All screens of a shielded patch panel are earthed through one lead, which must be fixed to the panel's steel shelf. Datum: shelf top z = 0, mm.

- Stack on the shelf: a serrated washer 0.5 thick, then the lead's eyelet, 0.8 thick, 8 across, bore 4.3.
- Below: a fixed M4 nut, threaded from z -0.6 to -3.5. Free space down to z -11.
- Above: free up to z 30. The shelf's edges are 7 from the axis on two sides, and a latch pivots 14.5 away. Its arm, 14 long, swings at z 3.5 to 6.9 and stops against whatever holds the eyelet.
- Run down by fingers, tightened with a cross-head driver, and undone the same way.
- Good contact with tinned copper for years in dry air, without rust.
- 30,000 a year.

An ordinary screw would hold the eyelet, but fingers can't grip its low head beside the cables. A tall knurled post can be started by hand.

I choose brass C260, nickel plated: it conducts, doesn't rust and heads well cold. The blank is headed from wire, its recess sunk, and knurl and thread rolled, so no metal is cut away.

The head is 7 across and 13.5 high. Its flat underside covers the eyelet's 4.3 bore and stays within the 8 wide ring. Edges are rounded by 0.4 for the fingers. The head stands from z 1.3 to 14.8, and its side is 14.5 - 3.5 = 11 from the latch's pivot, so the 14 long arm stops against it over its whole thickness.

The shank is 6 long, with an M4 thread on its lower 5. From the eyelet's top to the nut's far end is 1.3 + 3.5 = 4.8, so the post engages all 2.9 of the nut's thread and stands 1.2 beyond it. A 0.4 chamfer helps it start.

A cross recess, 4.4 long and 2 deep, takes the driver for the last turn.

CAD program (CadQuery, mm):

```python
"""Earth post. z = 0 is the underside of its head, 1.3 above the shelf."""

import cadquery as cq

POST_D, POST_H, POST_EDGE = 7, 13.5, 0.4
POST_THREAD = 4
POST_L = 6
CROSS = (4.4, 1, 2)  # length, width and depth of a cross recess


def mirrored(half):
    """An outline from its right half."""
    return half + [(-x, *rest) for x, *rest in reversed(half)]


def cross(length, width):
    """Corners of a cross recess."""
    a, b = length / 2, width / 2
    return mirrored([(b, -a), (b, -b), (a, -b), (a, b), (b, b), (b, a)])


thread = (
    cq.Workplane("XY")
    .circle(POST_THREAD / 2)
    .extrude(-POST_L)
    .faces("<Z")
    .edges()
    .chamfer(POST_EDGE)
)

post = (
    cq.Workplane("XY")
    .circle(POST_D / 2)
    .extrude(POST_H)  # its straight knurl is drawn smooth
    .edges("%CIRCLE")
    .fillet(POST_EDGE)
    .union(thread)
    .faces(">Z")
    .workplane(origin=(0, 0, POST_H))
    .polyline(cross(*CROSS[:2]))
    .close()
    .cutBlind(-CROSS[2])
)

result = post
```
